Design the fixed outer ring of the output bearing in a servo gearhead. Take the face that seats on the housing as datum.

Forty rollers, 5 mm in diameter and 4.8 long, stand crossed by turns on a 64 mm pitch circle, 7.5 mm ahead of the datum, with 0.002 mm of preload. The inner member is one piece with 62.8 mm lands, so the rollers can only go in once both rings are together.

The housing has a 70 mm bore, widened to 71.6 mm over its first 1.4 mm for a 70 x 1 O-ring that seals on the ring's spigot, eight M3 holes on 77 mm from 22.5°, and a 3 mm dowel at 270° on that circle, standing 4 mm proud. The screws are 20 long and need 7 mm of thread. In front, a 59 x 68 x 4 shaft seal runs on a hub that lies 13 to 19 mm ahead. Everything sits inside an 85 mm machine bore.

Loads: 2,800 N endwise, or 800 N, mostly downward, 43.5 mm ahead of the rollers. 3,000 a year.

The rollers run straight on this ring, so it is 100Cr6, turned, hardened and ground. A separate race would not fit between 64 mm rollers and an 85 mm bore that also has to hold screws.

A 90° V track faces both sets of rollers. Thrust falls on the twenty that face its way: 2,800 / (20 x sin 45°) = 198 N each.

The rollers enter through an 8 mm radial hole; a tilted roller measures less than 7 mm across its corners. The hole lies at 0°, at the side, away from the downward load. A 3 mm hole crosses it for the pin of a closing plug.

The body is 84 mm across and 13 mm thick, which leaves the M3 x 20 screws their 7 mm of thread. Only 1.2 mm of steel remains between a screw hole and the track's relief groove. A 70.4 mm nose holds the seal in a seat 4.5 mm deep, and a ground spigot of 69.995 mm centres the ring.

The model, in OpenSCAD:

```openscad
/*
Outer race. z = 0 is the face that seats on the housing, and z points to the rear.
TRACK_AT and RACE_AT count from the mounting face of the housing's flange, 8 mm behind that seat.
*/

$fn = 96;
RING_FN = 192;
eps = 0.01;

CLEARANCE = 3.4;  // M3
LEAD_IN = 0.3;
EDGE = 0.5;
ROOT_R = 0.5;
TRUE = 0.005;  // play of the ground pilots that centre the gears; they are graded to their fine-bored seats
PILOT_L = 8;
SPIGOT_D = 70;  // pilots between the housing members
SPIGOT_L = 3.5;
CASE_ANGLES = [for (k = [0:7]) 22.5 + 45 * k];
DOWEL_D = 3;
DOWEL_ANGLE = 270;
DOWEL_DEPTH = 4.2;
RACE_D = 84;
RACE_L = 13;
RACE_BORE = 65.2;
NOSE_D = 70.4;
NOSE_L = 5;
RACE_CIRCLE = 77;
TRACK_D = 64;
TRACK_AT = -15.5;
TRACK_RELIEF = 0.8;
ROLLER_D = 5;
PRELOAD = 0.002;
TRACK_HALF = (ROLLER_D - PRELOAD) / sqrt(2);
PLUG_D = 8;
PLUG_PIN = 3;
PLUG_PIN_AT = 38.2;
SEAL_D = 68;
SEAL_SEAT = 4.5;
RACE_AT = -PILOT_L;

// (diameter, z) points of a turned outline; a third number chamfers that corner.
function chamfered(corners) =
    let (n = len(corners))
    [for (k = [0:n - 1])
        let (c = corners[k])
        each len(c) == 2 ? [c] :
            [for (other = [corners[(k + n - 1) % n], corners[(k + 1) % n]])
                let (share = c[2] / norm([(other[0] - c[0]) / 2, other[1] - c[1]]))
                [c[0] + (other[0] - c[0]) * share, c[1] + (other[1] - c[1]) * share]]];

// (diameter, z) points of a root fillet on a face that looks to the rear (1) or to the front (-1).
function round_corner(d, z, radius, facing) =
    [for (k = [0:6])
        let (a = 135 + 45 * facing + 15 * k)
        [d + 2 * radius * (1 + cos(a)), z + radius * (facing + sin(a))]];

// A V raceway with its grinding relief, from front to rear.
function track(land, z) =
    let (
        mouth = TRACK_HALF - abs(land - TRACK_D) / 2,
        foot = TRACK_D + 2 * TRACK_HALF - TRACK_RELIEF,
        floor_d = TRACK_D + 2 * TRACK_HALF + 0.2,
        half = TRACK_RELIEF / 2
    )
    [[land, z - mouth], [foot, z - half], [floor_d, z - half],
     [floor_d, z + half], [foot, z + half], [land, z + mouth]];

module turned(corners) {
    rotate_extrude($fn = RING_FN)
        polygon([for (p = chamfered(corners)) [p[0] / 2, p[1]]]);
}

module through_holes(circle_d, angles, d, start, end) {
    for (angle = angles)
        rotate([0, 0, angle])
            translate([circle_d / 2, 0, start - eps])
                cylinder(d = d, h = end - start + 2 * eps);
}

module plug_hole() {
    translate([RACE_D / 2, 0, RACE_TRACK_Z])
        rotate([0, 90, 0]) {
            translate([0, 0, -RACE_D / 4])
                cylinder(d = PLUG_D, h = RACE_D / 4 + eps);
            translate([0, 0, -LEAD_IN])
                cylinder(r1 = PLUG_D / 2, r2 = PLUG_D / 2 + LEAD_IN + eps, h = LEAD_IN + eps);
        }
}

RACE_TRACK_Z = TRACK_AT - RACE_AT;
RACE_FRONT = -RACE_L - NOSE_L;
RACE_OUTSIDE = concat(
    [[SPIGOT_D - TRUE, SPIGOT_L, EDGE]],
    round_corner(SPIGOT_D - TRUE, 0, ROOT_R, 1),
    [[RACE_D, 0, EDGE], [RACE_D, -RACE_L, EDGE]],
    round_corner(NOSE_D, -RACE_L, ROOT_R, -1),
    [[NOSE_D, RACE_FRONT, LEAD_IN]]
);
RACE_SEAL_SEAT = [
    [SEAL_D, RACE_FRONT, EDGE],
    [SEAL_D, RACE_FRONT + SEAL_SEAT],
    [RACE_BORE, RACE_FRONT + SEAL_SEAT, LEAD_IN]
];

difference() {
    turned(concat(
        RACE_SEAL_SEAT,
        track(RACE_BORE, RACE_TRACK_Z),
        [[RACE_BORE, SPIGOT_L, LEAD_IN]],
        RACE_OUTSIDE
    ));
    through_holes(RACE_CIRCLE, CASE_ANGLES, CLEARANCE, -RACE_L, 0);
    through_holes(2 * PLUG_PIN_AT, [0], PLUG_PIN, -RACE_L, 0);
    rotate([0, 0, DOWEL_ANGLE])
        translate([RACE_CIRCLE / 2, 0, -DOWEL_DEPTH])
            cylinder(r = DOWEL_D / 2 + 0.05, h = DOWEL_DEPTH + eps);
    plug_hole();
}
```
